Two belts in a robot's wrist are each tensioned by a roller on the smooth back of the belt. I need the roller itself, 2,400 a year.

It turns on a 6803 ball bearing, 17 × 26 × 5 mm, whose inner ring sits on a fixed pin. Measure along the axis from the bearing's inner face. The belt is 8 mm wide and centred at 2.5 mm. Below zero the pin widens to 19.8 mm. A cover's floor lies at 8.1 mm, and its wall allows 34 mm diameter.

The belt runs at up to 10 m/s and presses with less than 100 N. The roller must not creep along the bearing either way, yet a worn bearing should come out without heavy force, as it's a small part and easily bent. The space is closed and dry.

Only the bearing's outer ring may touch the roller, and it has to be held from both sides. A shoulder bored to 24 mm stops it on one side, clear of the 19.8 mm pin. On the other a groove of 27 mm diameter takes a spiral retaining ring. These locate the bearing, so its seat can be a light press, only 0.01 mm under 26, and the bearing comes out easily.

The outside is 32 mm across, within the 34 allowed, with 3 mm of wall round the bearing and 2.5 at the groove. It is 10 mm long, so it stands out 1.2 mm beyond the 8 mm belt on the inner side and 0.8 mm on the outer. It ends 0.8 mm short of the cover's floor.

It is turned, bored and grooved from C45 tube, which wastes less than bar, and then blackened. Steel keeps the thin seat round and wears well under the belt.

CAD program (CadQuery, mm):

```python
"""Idler roller. Its inner end is at z = 0; the bearing's inner face, from which the brief measures, is at z = 2.7."""

import cadquery as cq

SEAT = 0.01
EDGE = 0.3  # chamfer on turned edges
SPIRAL_RING = {26: (22.8, 27, 0.65)}  # inside, outside, thick

OUTSIDE, LENGTH = 32, 10
BORE, SHOULDER = 24, 2.7
BEARING = 26 - SEAT
UNDERCUT = (SPIRAL_RING[26][1], 7.7, 8.4)  # diameter, from, to

# The stepped bore, its proud corners chamfered
bore = (
    cq.Workplane("XZ")
    .polyline(
        [
            (0, 0),
            (BORE / 2 + EDGE, 0),
            (BORE / 2, EDGE),
            (BORE / 2, SHOULDER - EDGE),
            (BORE / 2 + EDGE, SHOULDER),
            (BEARING / 2, SHOULDER),
            (BEARING / 2, LENGTH - EDGE),
            (BEARING / 2 + EDGE, LENGTH),
            (0, LENGTH),
        ]
    )
    .close()
    .revolve(360, (0, 0), (0, 1))
)

d, start, end = UNDERCUT
undercut = cq.Workplane("XY").workplane(offset=start).circle(d / 2).extrude(end - start)

result = (
    cq.Workplane("XY")
    .circle(OUTSIDE / 2)
    .extrude(LENGTH)
    .edges("%CIRCLE")
    .chamfer(EDGE)
    .cut(bore)
    .cut(undercut)
)
```
